A short shaft turns a small aircraft's elevon from a horn beside it. Measured from the shaft's inner end, the horn's hub covers 0 to 9 mm with a 4 mm bore and an M2.5 set screw at 5.5 mm. Two plain bushes of 4.04 mm bore support the shaft from 24.75 to 28.75 mm and from 31.75 to 35.75 mm. The elevon's D socket begins at 37.5 mm and ends at 53.5 mm; its flat, 1.5 mm from the axis, covers the last 12.5 mm, on the same side as the set screw. From the opposite side, an M2 screw in the elevon bears on the shaft at 47.5 mm; it presses the shaft's flat onto the socket's and keeps the shaft from sliding out. The pushrod pulls square to the shaft, 2.5 mm beyond its inner end, with up to 30 N when the servo stalls at full throw, and the torque is then 0.32 N m. It swings ±25° in dry outdoor air. Each gram here costs about another gram of ballast in the nose. The yearly need is 120.

Bending decides, not torque. The rod's 30 N acts 27.25 mm from the first bush, so the moment is 820 N mm, and on a 3.97 mm round that is 133 MPa. The twist adds 26 MPa of shear. 7075-T6 yields near 500 MPa, so aluminium does, at about 2 g instead of 5 g in steel.

The shaft is 53.5 mm long, sawn from rod, faced and chamfered 0.4 mm at both ends, then ground centreless to 3.97 mm. That leaves 0.07 mm in the bushes and lets it slide into the horn.

Two flats are milled in one set-up, so they line up, both 1.5 mm from the axis. The one from 1.5 to 9.5 mm takes the set screw and keeps any burr below the round. The other covers the last 14 mm and carries the torque into the socket. Between them the shaft stays round where it runs and bends most.

CAD program (CadQuery, mm):

```python
"""Torque shaft."""

import cadquery as cq

SHAFT_D, SHAFT_PLAY, SHAFT_CHAMFER = 4, 0.03, 0.4
SHAFT_END = 216
SHAFT_FLAT = 1.5  # from the axis
DRIVE_FLAT = 14  # length of the flat in the elevon
FRAME_X = 139.5
FRAME_T = 6
SET_SCREW_AT = 5.5  # from the horn's face
BALL_W = 5
ARM_FACE = 15
EAR_X = FRAME_X + FRAME_T / 2
LINK_X = EAR_X + ARM_FACE + BALL_W / 2
HORN_X = LINK_X + BALL_W / 2
SHAFT_LENGTH = SHAFT_END - HORN_X


def shaft_flats():
    """From and to, along the shaft: under the horn and in the elevon."""
    return [(SET_SCREW_AT - 4, SET_SCREW_AT + 4), (SHAFT_LENGTH - DRIVE_FLAT, SHAFT_LENGTH)]


shaft = (
    cq.Workplane("XY")
    .circle((SHAFT_D - SHAFT_PLAY) / 2)
    .extrude(SHAFT_LENGTH)
    .edges("%CIRCLE")
    .chamfer(SHAFT_CHAMFER)
)
for start, end in shaft_flats():
    shaft = shaft.cut(
        cq.Workplane("XY", origin=(0, SHAFT_FLAT, start))
        .box(2 * SHAFT_D, SHAFT_D - SHAFT_FLAT, end - start, centered=(True, False, False))
    )

result = shaft
```
